- Keeps a flat rectangular lift frame from racking sideways when the robot swerves with its load raised.
- The frame has two long arms, with inner faces 301 mm apart, and two cross tubes, whose facing sides are 632 mm apart and 19 mm high.
- Two push rods rise through the frame at half length; with their pins they take up the room between 99 and 150 mm on each side of its middle; keep clear of them.
- Side force between the two cross tubes: 550 N, either way.
- The frame folds nearly flat, so nothing may stand above or below the cross tubes.
- The frame is a steel weldment.

One diagonal from tube to tube turns racking into plain push and pull, and it passes through the middle of the frame, well away from the rods. It meets each tube 135 mm off the middle, on opposite sides, which leaves about 9 mm to the arm for the weld. Its angle is then 23°.

The force along it is 550 / sin 23° = 1,400 N. Since this can be a push, buckling sets the section. A 12.7 mm square tube with a 1.5 mm wall, 687 mm long and counted as hinged at both ends, buckles at about 5,800 N.

It lies inside the 19 mm height of the cross tubes, with 3 mm above and below for the weld.

The tube is S235, sawn at 23° at both ends, so that it sits flat against the tubes. A 4 mm hole in its middle vents it during welding.

The model, in CadQuery:

```python
"""Scissor brace, along z about its middle; the frame's height runs along y."""

import math
import cadquery as cq

TUBE_VENT = 4
TUBE_AT = 335
TUBE, BRACE, BRACE_X = (38.1, 19.05, 2, 3), (12.7, 12.7, 1.5, 2), 135  # box sections: width, height, wall, corner; the brace is the frame's diagonal
BRACE_ANGLE = math.degrees(math.atan2(BRACE_X, TUBE_AT - TUBE[0] / 2))
BRACE_HALF = math.hypot(BRACE_X, TUBE_AT - TUBE[0] / 2)

section = BRACE
half = BRACE_HALF
mitre = BRACE_ANGLE

width, height, wall, corner = section
length = 2 * (half + width)
bore = (
    cq.Workplane("XY")
    .box(width - 2 * wall, height - 2 * wall, length)
    .edges("|Z")
    .fillet(corner - wall)
)
tube = cq.Workplane("XY").box(width, height, length).edges("|Z").fillet(corner).cut(bore)

# both ends are mitred the same way, so the side view is a parallelogram
rise = width * math.tan(math.radians(mitre))
side = (
    cq.Workplane("XZ")
    .polyline([
        (-width, -half - rise),
        (width, -half + rise),
        (width, half + rise),
        (-width, half - rise),
    ])
    .close()
    .extrude(height, both=True)
)

# the vent goes through the +x wall only
vent = cq.Workplane("YZ").circle(TUBE_VENT / 2).extrude(width)

result = tube.intersect(side).cut(vent)
```
